- The user turns this screw to set where a sliding saddle ends its stroke, by at least 10 mm.
- It runs in a 1/2-20 thread through a 17.5 mm aluminium plate. Datum: the plate's inner face, toward the saddle.
- A 7.9 mm jam nut locks it against the outer face, and it is turned from that side.
- Its inner end carries a plastic pad, 15.9 mm across and 4 mm thick. The pad has a 6.35 mm stem, 5 mm long, then a 7.2 mm barb, 1.8 mm long. A worn pad must be replaceable.
- Backed off fully, the pad's face stands 6.35 mm from the datum.
- Load along the axis: 2.5 kN at every stroke; 7.3 kN once, if the pad is lost.
- Workshop air; 1,200 a year.

I turn and thread the screw from 42CrMo4 bar and blacken it against rust. The weakest section is the thread's root around the pad's undercut, about 53 mm², where 7.3 kN makes some 140 MPa.

A collar of 15.9 mm backs the whole pad. It is 2.4 mm thick, which with the pad makes up the 6.35 mm. Behind it, a 10.9 mm relief lets the thread run out, so the collar can seat flat on the plate. Its corners are rounded at 0.75 mm against fatigue.

The pad's stem enters a 6.4 mm hole, and the barb snaps into a 7.5 mm undercut. No glue is needed, and a worn pad pulls out.

The screw is 40.5 mm long. Backed off, it passes through the plate and nut with 12.7 mm to spare, which is ten turns of adjustment. The tail has a broached 1/4 in hexagon socket, 6 mm deep.

The model, in OpenSCAD:

```openscad
// Stop screw. z = 0 is the face that carries the pad.

$fn = 96;

IN = 25.4;
EDGE = 0.4;  // edge break
LEAD_IN = 0.5;  // 45 degree chamfer at bores and spigots
DRILL_POINT = 118;
STROKE = 4 * IN;
SPAN = 11.5 * IN;  // between the plates
UNF_1_2 = 1 / 2 * IN;
SADDLE_L = 7 * IN;
STOP_L = 1.75 * IN;
STOP_HEAD_D = 5 / 8 * IN;
STOP_HEAD_L = (SPAN - SADDLE_L - STROKE) / 2;  // backed against the plates, the heads leave the full stroke
PAD_T = 5 / 32 * IN;
PAD_STEM_L = 5;
UNDERCUT_D = 7.5;  // the pad's barb snaps into it
UNDERCUT_W = 2;
STOP_SCREW_L = STOP_L - PAD_T;
STOP_COLLAR_L = STOP_HEAD_L - PAD_T;
STOP_RELIEF_D = 10.9;
STOP_RELIEF_W = 2.5;
STOP_RELIEF_R = 0.75;
STOP_TAIL_CHAMFER = 1;
STOP_KEY = 1 / 4 * IN;
STOP_KEY_DEPTH = 6;
STOP_PILOT_D = 6.4;
STOP_PILOT_DEPTH = 8;
eps = 0.01;

// Length of a twist drill's point.
function point_length(d) = d / 2 / tan(DRILL_POINT / 2);

// Corners of a square groove in a face of diameter d.
function groove(d, floor_d, z0, z1) = [[d, z0], [floor_d, z0], [floor_d, z1], [d, z1]];

// Corners of a groove with its floor rounded into both walls by radius r.
function round_groove(d, floor_d, z0, z1, r) = [
    [d, z0],
    for (a = [270:-7.5:180]) [floor_d + 2 * r * (1 + cos(a)), z0 + r * (1 + sin(a))],
    for (a = [180:-7.5:90]) [floor_d + 2 * r * (1 + cos(a)), z1 - r * (1 - sin(a))],
    [d, z1]
];

// A body of revolution about z from (diameter, z) corners.
module turned(outline) {
    rotate_extrude()
        polygon([for (p = outline) [p[0] / 2, p[1]]]);
}

d = UNF_1_2;
pilot_tip = STOP_PILOT_DEPTH + point_length(STOP_PILOT_D);

module blank() {
    turned([
        [0, pilot_tip], [STOP_PILOT_D, STOP_PILOT_DEPTH],
        each groove(STOP_PILOT_D, UNDERCUT_D, PAD_STEM_L + UNDERCUT_W, PAD_STEM_L),
        [STOP_PILOT_D, LEAD_IN], [STOP_PILOT_D + 2 * LEAD_IN, 0],
        [STOP_HEAD_D - 2 * EDGE, 0], [STOP_HEAD_D, EDGE],
        [STOP_HEAD_D, STOP_COLLAR_L - EDGE], [STOP_HEAD_D - 2 * EDGE, STOP_COLLAR_L],
        each round_groove(d, STOP_RELIEF_D, STOP_COLLAR_L, STOP_COLLAR_L + STOP_RELIEF_W, STOP_RELIEF_R),
        [d, STOP_SCREW_L - STOP_TAIL_CHAMFER], [d - 2 * STOP_TAIL_CHAMFER, STOP_SCREW_L],
        [STOP_PILOT_D, STOP_SCREW_L], [STOP_PILOT_D, STOP_SCREW_L - STOP_PILOT_DEPTH],
        [0, STOP_SCREW_L - pilot_tip]
    ]);
}

difference() {
    blank();
    translate([0, 0, STOP_SCREW_L - STOP_KEY_DEPTH])
        cylinder(r = STOP_KEY / 2 / cos(30), h = STOP_KEY_DEPTH + eps, $fn = 6);
}
```
